One shelf per robot, 40 a year, holds the control electronics in a dry hull. Datum: the hull's middle; x to the rear, y across, in mm.

Supports, M6 from above: (260, ±248) and (467, ±248). The first two are on a flange, x 245 to 280, that runs right across the hull.

M4 fixings, x: y
- router 210: 17, 143
- radio 210: -22, -158
- buffer battery 292: 17, 143
- stop receiver 292: -62, -158
- safety relay 450: -27, -143
- computer on rubber mounts, 350 and 450: 12, 188

The safety board stands on M3 posts 12 mm long, at x 341 and 419, y -36, -95 and -154.

Keep x 310 to 410 clear outside y = ±205: motor cables rise there, and a hand with a ratchet reaches down. The hull's sides are at y = ±310; the battery may swing out to x 150 as it is lowered in.

The load is 3.3 kg, with 3 g jolts. Units are exchanged from above, with nobody holding a nut below.

The load is small: 3.3 x 9.81 x 3 = 97 N. A flat sheet will do, and it needs no bends.

I laser it from 5052-H32, 3 mm. Taken as a strip across the 496 mm between the supports, with an opening out of its width, it sees 97 x 496 / 8 = 6 N m, or about 15 MPa. Without counting the flange, it sags 1 to 2 mm at rest, which harms nothing here.

Since nobody can reach below, every M4 point is a 5.4 mm hole for a pressed nut, and the board's posts press into 4.2 mm holes. Supports get 6.6 mm holes.

The outline runs from x 165 to 495 and to y = ±265. A notch on each side, 110 wide and cut in to y = ±200, frees the way for cables and ratchet; its corners are rounded. Two openings of 56 x 140, under the computer and the board, save about 125 g and stay about 9 mm from the nearest fixing.

The part in build123d (millimetres):

```python
"""Electronics tray."""

from build123d import *

CLEAR = {3: 3.4, 4: 4.5, 5: 5.5, 6: 6.6, 8: 9, 10: 11}
CLINCH_HOLE = {4: 5.4, 6: 8.7}
SHEET = 3
SIDES = ENDS = (-1, 1)
AXLE_X = 360
HANGER_X = 467
TRAY_X = (165, 495)
TRAY_Y = 265
TRAY_NOTCH = (110, 200)
TRAY_SCREW_X = 260
TRAY_SCREW_Y = 248
EAR = 8
ON_TRAY = {"Router": (210, 80, 80, 110, 40), "Radio": (210, -90, 70, 120, 32), "Buffer battery": (292, 80, 60, 110, 50), "Stop receiver": (292, -110, 56, 80, 30), "Safety relay": (450, -85, 24, 100, 70)}
COMPUTER = (400, 100, 130, 160, 60)
MOUNT_AT = [(x, y) for x in (-50, 50) for y in (-88, 88)]
BOARD_AT = (380, -95)
BOARD_HOLES = [(x, y) for x in (-39, 39) for y in (-59, 0, 59)]


def outline(corners, mode=Mode.ADD):
    """A polygon in the open sketch; a third number rounds that corner."""
    face = Face(Wire.make_polygon([c[:2] for c in corners]))
    for c in corners:
        if len(c) > 2 and c[2]:
            face = face.fillet_2d(c[2], [face.vertices().sort_by_distance(c[:2])[0]])
    add(face if face.normal_at().Z > 0 else -face, mode=mode)


def holes(points, d):
    with Locations(*points):
        Circle(d / 2, mode=Mode.SUBTRACT)


ear_holes = lambda x, y, w, l, h: [(x, y + s * (l / 2 + EAR)) for s in SIDES]
TRAY_SCREWS = [(x, s * TRAY_SCREW_Y) for x in (TRAY_SCREW_X, HANGER_X) for s in SIDES]
TRAY_UNIT_SCREWS = [p for unit in ON_TRAY.values() for p in ear_holes(*unit)]
MOUNTS = [(COMPUTER[0] + x, COMPUTER[1] + y) for x, y in MOUNT_AT]
STANDOFFS = [(BOARD_AT[0] + x, BOARD_AT[1] + y) for x, y in BOARD_HOLES]


def tray_corners(end):
    """A shelf with a notch on each side, for the motor's leads and for a hand with a ratchet."""
    (near, far), (wide, deep) = TRAY_X, TRAY_NOTCH
    half = [(near, TRAY_Y, 10), (AXLE_X - wide / 2, TRAY_Y, 8), (AXLE_X - wide / 2, deep, 10), (AXLE_X + wide / 2, deep, 10), (AXLE_X + wide / 2, TRAY_Y, 8), (far, TRAY_Y, 10)]
    return [(end * x, y, r) for x, y, r in half] + [(end * x, -y, r) for x, y, r in half[::-1]]


with BuildPart() as tray:
    with BuildSketch():
        outline(tray_corners(1))
        holes(TRAY_SCREWS, CLEAR[6])
        holes(TRAY_UNIT_SCREWS + MOUNTS, CLINCH_HOLE[4])
        holes(STANDOFFS, 4.2)
        with Locations(COMPUTER[:2], BOARD_AT):
            RectangleRounded(56, 140, 12, mode=Mode.SUBTRACT)
    extrude(amount=SHEET)

result = tray.part
```
